- Turns the rotation of an M8 x 1 stainless lead screw into the push of a syringe pump's sliding plate.
- It is fitted from the plate's front into a pocket 16 mm wide, 22.4 high and 5 deep, centred on the screw. The floor is 4.5 mm thick, with a 10.25 mm bore and two 3.2 mm holes, 8 mm above and below the axis, for M3 x 8 screws from behind.
- Nothing may stand out of the pocket. Bearing flanges on the plate's face leave 18 mm free between them.
- Behind the plate a turning collar comes within 4 mm.
- Push: 94 N at up to 120 rpm, up to 200 N at a stall. It pulls the nut forward, away from the pocket's floor. Greased.
- One per pump, 300 a year.

Brass runs well on a stainless screw and cuts cleanly, so the nut is turned from C360 bar and tapped M8 x 1.

The flange is 22 mm across, to reach the screws 8 mm from the axis. A full round wouldn't pass the 18 mm gap or enter the pocket, so two flats bring it to 13 mm. At 4 mm thick it lies 1 mm below the plate's face.

The push pulls the flange off its floor, so the two M3 screws carry it: 47 N each, and 100 at a stall, against about 160 N of preload. Their threads run through the flange.

The 10.2 mm body centres the nut in its bore and leaves 1.1 mm of wall around the thread. With 11 mm overall it ends 2.5 mm behind the plate, short of the collar. Thread pressure at a stall is 200 / (π x 7.45 x 0.55 x 11) = 1.4 MPa.

CAD program (CadQuery, mm):

```python
"""Drive nut."""

import cadquery as cq

M3 = 3
EDGE_BREAK = 0.3
SCREW_D = 8
NUT_D, NUT_L, NUT_FLANGE_D, NUT_FLANGE_T, NUT_FLATS, NUT_HOLES = 10.2, 11, 22, 4, 13, 16
SIDES = (-1, 1)

flange = (
    cq.Workplane("XY")
    .circle(NUT_FLANGE_D / 2)
    .extrude(NUT_FLANGE_T)
    .intersect(cq.Workplane("XY").rect(NUT_FLATS, 2 * NUT_FLANGE_D).extrude(NUT_FLANGE_T))
)
barrel = cq.Workplane("XY").circle(NUT_D / 2).extrude(NUT_L).edges(">Z").chamfer(EDGE_BREAK)

nut = (
    flange.union(barrel)
    .faces(">Z")
    .workplane(origin=(0, 0, 0))
    .hole(SCREW_D)
    .pushPoints([(0, s * NUT_HOLES / 2) for s in SIDES])
    .hole(M3)
)

result = nut
```
